- Lets a boat seat slide: the user lifts a handle at the front, and the rod turns a lock bar beneath the seat by 18 degrees.
- Datum: the rear end of the 338 mm long slide plate. Two bearings of 6.3 mm bore, each 17 mm long, sit flush with the plate's ends.
- Between them a stainless strip, 303.8 mm long, is spot welded along the rod.
- The handle stands square to the rod, in front of the forward bearing. A plastic grip is moulded on it, from 30 to 122 mm out from the rod's axis, and must neither turn nor pull off.
- The bearings and the strip are threaded on from the rear.
- Hand load: normally 15 N, at times 50 N against the stop, about 95 mm out.
- Salt spray.

One bent bar makes both shaft and handle, with no joint to work loose. It is stainless 316, which welds to the strip and stands salt.

The bearings settle the diameter at 6 mm. A 50 N pull at 95 mm is 4.75 N·m: 112 MPa in torsion along the shaft. Beside the bend the arm is 87.5 mm, which gives 206 MPa in bending. Annealed 316 yields at about 205 MPa, so the bar is bright drawn and not annealed. Much harder pulls can still leave a twist, which I accept for a light rod.

The shaft runs 347 mm from its plain rear end, 1 mm inside the plate's, to the handle's axis. That leaves room for a 7.5 mm bend radius in front of the bearing. The handle is 119 mm long, so the grip closes over its end. A 2.5 mm cross hole 10 mm from that end fills with plastic and keys the grip. Chamfered ends help the parts on.

The model, in CadQuery:

```python
"""Release rod. The handle runs along -y from the origin, where its axis meets the shaft's, 348 mm in front of the slide plate's rear end."""

import cadquery as cq

PLATE_L = 338
ROD_D = 6
ROD_BEND = 7.5
HANDLE_X = 179
HANDLE_L = 119
ANCHOR_D = 2.5
ANCHOR_AT = 10
ROD_L = HANDLE_X + PLATE_L / 2 - 1  # from its plain end to the handle's axis

path = (
    cq.Workplane("XY")
    .moveTo(-ROD_L, 0)
    .lineTo(-ROD_BEND, 0)
    .tangentArcPoint((0, -ROD_BEND), relative=False)
    .lineTo(0, -HANDLE_L)
)
rod = (
    cq.Workplane("YZ", origin=(-ROD_L, 0, 0))
    .circle(ROD_D / 2)
    .sweep(path)
    .faces("%PLANE")
    .edges()
    .chamfer(0.5)
)
anchor = (  # keys the grip
    cq.Workplane("XY")
    .center(0, ANCHOR_AT - HANDLE_L)
    .circle(ANCHOR_D / 2)
    .extrude(ROD_D, both=True)
)

result = rod.cut(anchor)
```
